- Takes 295 W from a processor lid and spreads it into five heat pipes.
- Datum: centre of the face on the lid, x along the pipes, z up.
- Lid: 32 x 32 mm, centred, with thermal paste between. The face must be flat within 0.05 mm when the cooler is finished.
- Pipes: 6 mm round, axes at z 6.5 and y 0, ±8, ±16, straight as far as x ±21. They are soldered in.
- A block closes over the pipes from above. Its channel is 42.6 mm wide in y, with its ceiling at z 6.5.
- A mounting frame surrounds the part from z 1 to 3, with a window of 41 (x) by 44 (y).
- Clamp force through the part: 171 N.
- Indoor air, continuous duty.
- Quantity: 50,000 a year.

The heat enters through 32 x 32 mm, so conductivity decides the material. With 3.4 mm of copper under the pipes, the drop is 295 × 0.0034 / (390 × 0.032²) = 2.5 K; aluminium would about double it.

The plate is 39 x 42 x 6.5 mm. That leaves 1 mm to the frame's window at each end and 0.3 mm to the block's channel on each side. Its top lies at the pipes' axes, so each groove is a half round that a pipe can be laid into from above. The grooves are 6.2 mm wide for 0.1 mm of solder round the pipe, with lands of 1.8 mm between them.

The plate is sawn from bar, grooved with a ball cutter and nickel plated. Soldering can warp it, so the lid face is skimmed afterwards.

The model, in CadQuery:

```python
"""Contact plate."""

import cadquery as cq

WAIST = 39
CONTACT_Z, CONTACT_D = 8.5, 42
PIPES = 5
PIPE_Z = 15
PIPE_SEAT = 6.2  # the grooves leave 0.1 of solder round the pipe
BASE_PITCH = 8
BASE_Y = [BASE_PITCH * (i - (PIPES - 1) / 2) for i in range(PIPES)]

height = PIPE_Z - CONTACT_Z
grooves = (
    cq.Workplane("YZ")
    .pushPoints([(y, height) for y in BASE_Y])
    .circle(PIPE_SEAT / 2)
    .extrude(WAIST, both=True)
)
plate = (
    cq.Workplane("XY")
    .box(WAIST, CONTACT_D, height, centered=(True, True, False))
    .cut(grooves)
)

result = plate
```
